Design the current-carrying arm on top of a turning post: 400 A, 10 kA for 3 s. Origin on the post's axis, at the arm's underside; y points toward the contact.

- Below it lies a steel strip, 40 wide, on the post's cap. The cap's M8 screws are at (12.7, 12.7) and (-12.7, -12.7). The strip takes both.
- An M6 at y = 98 ties arm and strip together.
- Two contact leaves, 40 wide, start at y = 107, above and below, held by M6 bolts at x = ±10, y = 115.
- The line's two-hole lug, M12 at 44.45, comes down onto the axis from above, so that its lead only twists when the post turns. It pulls forward, along -y, with 200 N. Its washers are 24 across.

Open air, ice, 25 years. 4,500 a year.

The lug comes from above and the leaves lie flat, so one bar bent up at the axis serves both, with no joint between. It is 40 x 4 mm copper: 160 mm² and 2.5 A/mm².

The upright stands 89 mm high. Its 14 mm holes are at 24 and 69 mm, so the lower washer clears the bend. The pull acts 46.5 mm up: about 200 x 42.5 / 107 = 80 MPa at the foot. Half-hard copper bears that; soft copper would slowly lean.

The arm turns up before it reaches the screw at (-12.7, -12.7), so it takes only the other one and leaves the first to the strip. That 9 mm hole is 3 mm from the bend and would distort, so it is drilled after bending. The rest is laser cut.

The arm ends at y = 126, which gives the leaves 19 mm of overlap. The blade is tinned for its bolted joints.

CAD program (FreeCAD, mm):

```python
"""Main blade."""

import math
import FreeCAD as App
import Part
from FreeCAD import Vector


def sin(degrees):
    return math.sin(math.radians(degrees))


def cos(degrees):
    return math.cos(math.radians(degrees))


def polar(radius, degrees):
    return (radius * cos(degrees), radius * sin(degrees))


CLEAR = {5: 5.5, 6: 6.6, 8: 9, 10: 11, 12: 14}
CORNER_R = 1
MAIN_SWING = 90
LEVER_ANGLE = 270 - MAIN_SWING / 2
CAP_BOLTS = 36
BLADE_W, BLADE_T, BLADE_BEND, BLADE_L = 40, 4, 4, 126  # 2.5 A a mm2 at 400 A
UPRIGHT_H, UPRIGHT_R = 89, -1
TERMINAL_BOLTS = 45
UPRIGHT_END = 20
TAB_BOLT_R = 98
LEAF_BOLT_R = 115
LEAF_BOLTS = 20


def point(y, z):
    """A point of the section, on the blade's low x side."""
    return Vector(-BLADE_W / 2, y, z)


back = UPRIGHT_R - BLADE_T / 2
front = UPRIGHT_R + BLADE_T / 2
bend_y, bend_z = front + BLADE_BEND, BLADE_T + BLADE_BEND
outer_r = BLADE_BEND + BLADE_T
outer_y, outer_z = polar(outer_r, 225)
inner_y, inner_z = polar(BLADE_BEND, 225)

section = Part.Wire([
    Part.LineSegment(point(BLADE_L, 0), point(bend_y, 0)).toShape(),
    Part.Arc(point(bend_y, 0), point(bend_y + outer_y, bend_z + outer_z), point(back, bend_z)).toShape(),
    Part.LineSegment(point(back, bend_z), point(back, UPRIGHT_H)).toShape(),
    Part.LineSegment(point(back, UPRIGHT_H), point(front, UPRIGHT_H)).toShape(),
    Part.LineSegment(point(front, UPRIGHT_H), point(front, bend_z)).toShape(),
    Part.Arc(point(front, bend_z), point(bend_y + inner_y, bend_z + inner_z), point(bend_y, BLADE_T)).toShape(),
    Part.LineSegment(point(bend_y, BLADE_T), point(BLADE_L, BLADE_T)).toShape(),
    Part.LineSegment(point(BLADE_L, BLADE_T), point(BLADE_L, 0)).toShape(),
])
blade = Part.Face(section).extrude(Vector(BLADE_W, 0, 0))

# the corners at both ends: the only edges as long as the bar is thick
blade = blade.makeFillet(CORNER_R, [e for e in blade.Edges if abs(e.Length - BLADE_T) < 1e-4])

holes = []
x, y = polar(-CAP_BOLTS / 2, LEVER_ANGLE)
holes.append(Part.makeCylinder(CLEAR[8] / 2, BLADE_T + 2, Vector(x, y, -1)))
for x, y in [(0, TAB_BOLT_R), (-LEAF_BOLTS / 2, LEAF_BOLT_R), (LEAF_BOLTS / 2, LEAF_BOLT_R)]:
    holes.append(Part.makeCylinder(CLEAR[6] / 2, BLADE_T + 2, Vector(x, y, -1)))
for k in (0, 1):
    z = UPRIGHT_H - UPRIGHT_END - k * TERMINAL_BOLTS
    holes.append(Part.makeCylinder(CLEAR[12] / 2, BLADE_T + 2, Vector(0, back - 1, z), Vector(0, 1, 0)))

result = blade.cut(holes)
Part.show(result)
```
